One central post brings the current of three heater wires back to an earthed flange and holds up a support plate. Datum: the flange's vacuum floor.

Below the datum is a 5 mm hole, 11.2 mm long, open to air at its far end. The post must seal it by a weld at the floor. Above, a plate with a 6.1 mm hole is welded on from 135.5 to 136.7 mm. A clamp with a 5.80 mm reamed bore sits from 152 to 159 mm. It must slide on closely, and its three screws press 2 mm wires against the post with 440 N each, 120° apart. If all three work loose, the clamp must not drop more than 2 mm, because live rods end at 147.5 mm and the collars on them at 146.5 mm.

Current 52 A, one wire at a time. Neighbouring tubes leave a radius of 4.7 mm. Bakes at 350 °C. 300 a year.

Welded to a stainless flange and a stainless plate, the post is 304L too. Bright 6 mm bar passes the plate's hole untouched, so I turn only the two ends.

The foot is a spigot, 4.96 mm by 10.5 mm, that centres the post. The 6 mm shoulder above it sits on the floor and sets the height. The weld runs round that shoulder, and the gap behind it opens to air, so it traps nothing.

The top 8.5 mm is turned to 5.78 mm. That gives the clamp about 0.02 mm of play, so with one screw slack it bears on the post and the other two wires stay pressed. The step back to 6 mm lies at 151 mm and stops a loose clamp after 1 mm, well above the live rods and their collars.

The post ends at 159.5 mm, just past the clamp, with a 0.5 mm chamfer to start it.

CAD program (OpenSCAD, mm):

```openscad
// Return rod. Its origin is the flange's vacuum floor, with the clamp's end up.
// Sizes ending in _Z run from the flange's sealing face, FLOOR_DEPTH above that floor.

$fn = 96;

RECESS_DEPTH = 1.2;
FLOOR_STEP = 0.3;
FLOOR_DEPTH = RECESS_DEPTH + FLOOR_STEP;
LEAD_IN = 0.3;
JOINT_PLAY = 0.04;
ROD_D = 6;
RETURN_TIP_Z = 158;
RETURN_L = RETURN_TIP_Z + FLOOR_DEPTH;
CENTRE_HOLE = 5;
SPIGOT_L = 10.5;
SPIGOT_D = CENTRE_HOLE - JOINT_PLAY;
WIRE_LEAD_IN = 0.5;  // chamfer at the tip that starts the clamp
CLAMP_Z = 150.5;
CLAMP_BORE = 5.8;
CLAMP_PLAY = 0.02;
CLAMP_DROP = 1;  // to a shoulder that keeps the loose clamp off the live rods
TIP_D = CLAMP_BORE - CLAMP_PLAY;
TIP_L = RETURN_TIP_Z - CLAMP_Z + CLAMP_DROP;

module rod() {
    rotate_extrude()
        polygon([
            [0, -SPIGOT_L],
            [SPIGOT_D / 2 - LEAD_IN, -SPIGOT_L],
            [SPIGOT_D / 2, -SPIGOT_L + LEAD_IN],
            [SPIGOT_D / 2, 0],
            [ROD_D / 2, 0],
            [ROD_D / 2, RETURN_L - TIP_L],
            [TIP_D / 2, RETURN_L - TIP_L],
            [TIP_D / 2, RETURN_L - WIRE_LEAD_IN],
            [TIP_D / 2 - WIRE_LEAD_IN, RETURN_L],
            [0, RETURN_L]
        ]);
}

rod();
```
